Each corner of a wooden box stands on two upright plates that cross at right angles, and this is the one that runs along the box's long side. Measured from the crossing and from the table, the floor's underside is at 19 mm; the floor is 3 mm thick, with a mortise of 16.3 x 4.3 mm centred 24 mm inward, its edge is 9 mm outward, and screws need access from 55 mm inward. The crossing plate is 4 mm thick and 19 mm high, with a 4.3 mm slot from its top down to 9.35 mm above the table; one corner carries up to 40 N on an uneven table, and 8,000 plates are needed a year.

The plate has to lock into its partner and locate itself in the floor without a jig. Laser-cut plywood, 4 mm thick, does both with one flat profile.

A slot 4.3 mm wide runs 9.65 mm up from the sole. The material left above it is 9.35 mm high, and so is the partner's below its own slot, which leaves 0.3 mm between them: both plates can reach the floor and the table.

The tenon is 16 x 2.7 mm, 0.3 mm short of the floor's top, so it cannot lift what stands there. The flat sole runs from 4 mm outside the crossing to 17 mm inside. Its inner part alone, 14.8 x 4 mm, takes 40 N at 0.7 MPa. From there an ogee tail rises to 46 mm inward, which lengthens the glue line under the floor; the rounded nose reaches 8 mm outward and stays under the floor's edge.

The model, in CadQuery:

```python
"""Long foot. Lies flat: x runs inward from the crossing, y up from the table."""

import cadquery as cq

PLATE_T = 3
PLY_T = 4  # plywood sheet, sanded to thickness within 0.1
JOINT_PLAY = 0.3  # in halving slots and mortises, and beyond the tenons
FOOT_H = 19
FOOT_NOSE, FOOT_HEEL, FOOT_SOLE, FOOT_TAIL = 8, 4, 17, 46  # from the crossing
FOOT_KNEE, FOOT_HOLLOW, TAIL_H = (24, 3), (36, 12), 4
TENON_AT, TENON_L, TENON_H = 24, 16, PLATE_T - JOINT_PLAY
slot_at = 0

# the nose starts square to the top edge
nose_run = FOOT_NOSE - FOOT_HEEL
nose_r = (nose_run**2 + FOOT_H**2) / (2 * nose_run)

tenon = cq.Workplane("XY").box(
    TENON_L, TENON_H, PLY_T, centered=(True, False, True)
).translate((TENON_AT, FOOT_H, 0))

slot = cq.Workplane("XY").box(
    PLY_T + JOINT_PLAY, FOOT_H + JOINT_PLAY, PLY_T
).translate((0, slot_at, 0))

foot = (
    cq.Workplane("XY")
    .moveTo(-FOOT_NOSE, FOOT_H)
    .radiusArc((-FOOT_HEEL, 0), -nose_r)
    .lineTo(FOOT_SOLE, 0)
    .tangentArcPoint(FOOT_KNEE, relative=False)
    .lineTo(*FOOT_HOLLOW)
    .tangentArcPoint((FOOT_TAIL, FOOT_H - TAIL_H), relative=False)
    .lineTo(FOOT_TAIL, FOOT_H)
    .close()
    .extrude(PLY_T / 2, both=True)
    .union(tenon)
    .cut(slot)
)

result = foot
```
